When a wafer dryer's rotor spins, the cassette is thrown onto two rails under its feet. This is the left one. Datum: rotor axis and the front ring's back face, +y toward the feet.

- Welded all round to the ring at z = 0 and to the disc at z = 154.
- The foot bears at y = 90.5 and, with its play, reaches x = -46.25.
- Load: 453 N toward +y at 3,200 rpm, plus the rail's own weight.
- The cassette enters from z = 0, up to 1 mm aside and 2 mm low, and must be lined up by z = 12.
- The loaded cassette is 8,070 g mm heavy toward +y, so weight on that side is unwelcome.
- Nothing beyond radius 130. No standing water; deionized water and acid traces, 60 °C.
- Yearly need: 200.

The rail takes the foot in an open rebate: a floor under it and a 3.25 mm lip outside it. It is 10 mm thick and 29 mm deep, with a 17.5 mm web behind the floor. I mill it from cold-drawn 316L flat, whose higher yield suits a bar loaded by its own weight at speed. The welds anneal its ends, where it bends most, so there I count on only 200 MPa; the weld toes bear 150 MPa at most.

Weight is the real question, since the rail sits on the side that the cassette already makes heavy. I taper the back. From 4 mm inside the outer face, the cut deepens to 14.5 mm at the inner edge and leaves 3 mm of floor there. It removes about 54 g at 103 mm from the axis, or 5,500 g mm.

The mouth's floor slopes at 14° over 12 mm and so drops 3 mm, just to the taper at the inner edge. The lip thins to 0.75 mm at its root. At the other end the lip stops 16 mm short of the disc, to let water off.

The part in build123d (millimetres):

```python
"""Left foot rail. Origin at its outer back corner, at the ring; +y toward the rotor's axis.

To place it from the brief's datum, turn it 180 degrees about z and move it to x = -49.5, y = 108.
"""

from math import atan, cos, degrees, radians
from build123d import *

OVER_FEET = 91
BAY_PLAY = 1.5  # 0.8 for the cassette's growth at 60 C, 0.2 for the welding fixture
SPAN = 154
LEAD_L, LEAD_ANGLE, LIP_EDGE = 12, 14, 0.75  # lead-in of each rebate: length, slope of its floor, what is left of its lip
RAIL_X = 49.5
RAIL_T, RAIL_W, RAIL_WEB = 10, 29, 17.5
RAIL_LIP = RAIL_X - (OVER_FEET + BAY_PLAY) / 2
RAIL_BACK, RAIL_TAPER = 4, 14.5  # tapered toward the rim, to offset the load
LIP_GAP = 16  # the lips end short of the disc, so that water runs off
CORNER = (Align.MIN, Align.MIN, Align.MIN)


def flare(lip):
    """The angle at which a lip opens toward the ring."""
    return degrees(atan((lip - LIP_EDGE) * cos(radians(LEAD_ANGLE)) / LEAD_L))


def support(thick, wide, web, lip):
    """A rebated bar along z: outer face at x = 0, back at y = 0, the lip along the outer face."""
    with BuildPart() as bar:
        Box(thick, web, SPAN, align=CORNER)
        Box(lip, wide, SPAN - LIP_GAP, align=CORNER)
        with Locations(Location((lip, web, LEAD_L), (-LEAD_ANGLE, flare(lip), 0))):
            Box(wide, wide, 3 * LEAD_L, align=(Align.MIN, Align.MIN, Align.CENTER), mode=Mode.SUBTRACT)
    return bar.part


def make_right_foot_rail():
    with BuildPart() as rail:
        add(support(RAIL_T, RAIL_W, RAIL_WEB, RAIL_LIP))
        with BuildSketch():
            Polygon((RAIL_BACK, 0), (RAIL_T, 0), (RAIL_T, RAIL_TAPER), align=None)
        extrude(amount=SPAN, mode=Mode.SUBTRACT)
    return rail.part


result = mirror(make_right_foot_rail(), Plane.YZ)
```
